- Closes the front of a small valve cabinet between the two legs of a machine stand. Only maintenance staff open it, with a tool.
- Datum: x from the left leg's centre line, seen from the front; z from the floor.
- Legs: 63.5 mm square tube, 602 mm between centres, front faces flush. M5 threads in them at x 21 and 581, z 150 and 305.
- The cabinet's floor has its underside at z 125. Above, an apron on the legs' front begins at z 368.
- A lug for a fence stay hangs from the apron's front, 9.5 mm before the legs' faces, at x 558 to 602 and down to z 323.
- A bought quarter-turn lock with an M19 x 1 body sits at x 240, z 315.
- Load: handling and an occasional knock. The valves' fronts stand 8 mm behind the legs' front faces, at x 185 to 363 and z 222 to 290.
- Dry hall; no sealing against dust is asked.
- Yearly need: 30.

This is a cover that comes off a few times a year, so hinges would add parts and a gap to set. A flat sheet held by four M5 screws does the job and needs a tool, as asked.

I laser-cut it from 3.04 mm S235 and powder coat it. It measures 578 x 241 mm and weighs about 3.2 kg, light enough to hold with one hand while the screws go in. Each side laps 20 mm onto its leg, with the screws 9 mm from the edge. The lower edge covers the cabinet's floor, and the upper one stops 2 mm under the apron. The upper right corner lies behind the fence stay's lug, so the door slides down 43 mm before it comes off.

The screw holes are 5.5 mm, and the lock has a 19.5 mm hole. A column of four openings, 44 x 38 mm, stands near the left side with 12 mm of sheet between them. Outer corners are rounded by 5 mm.

A hard knock sets the thickness: at 1.9 mm, a push of roughly 200 N near the middle would bend the sheet the 8 mm onto the valves. At 3.04 mm it takes about four times the push, roughly 800 N.

The part in FreeCAD (millimetres):

```python
"""Cabinet door, drawn flat as seen from the front. x = 0 lies 115 mm to the right of the left leg's centre line, y is the height above the floor, and the back lies at z = 0."""

import FreeCAD as App
import Part
from FreeCAD import Vector

T3 = 3.04  # thick enough that a knock doesn't bend it onto the valves
CLEAR = {5: 5.5, 6: 6.6, 8: 9, 10: 11, 12: 13.5, 16: 17.5, 20: 22}  # ISO 273
CABINET_Z = 125
APRON_Z = 368
DOOR_SCREWS = [(x, z) for x in (-94, 466) for z in (150, 305)]
LOCK_AT = (125, 315)


def rect(x0, x1, y0, y1, r):
    """A plate of thickness T3 with its corners rounded."""
    plate = Part.makeBox(x1 - x0, y1 - y0, T3, Vector(x0, y0, 0))
    corners = [e for e in plate.Edges if e.BoundBox.ZLength > T3 / 2]
    return plate.makeFillet(r, corners)


def discs(d, *centres):
    return [Part.makeCylinder(d / 2, T3, Vector(x, y, 0)) for x, y in centres]


def row(x, z, count, pitch):
    return [(x, z + k * pitch) for k in range(count)]


door = rect(DOOR_SCREWS[0][0] - 9, DOOR_SCREWS[-1][0] + 9, CABINET_Z, APRON_Z - 2, 5)
holes = discs(CLEAR[5], *DOOR_SCREWS)
holes += discs(19.5, LOCK_AT)
windows = [rect(x - 22, x + 22, z - 19, z + 19, 5) for x, z in row(10, 175, 4, 50)]

result = door.cut(holes + windows)
Part.show(result)
```
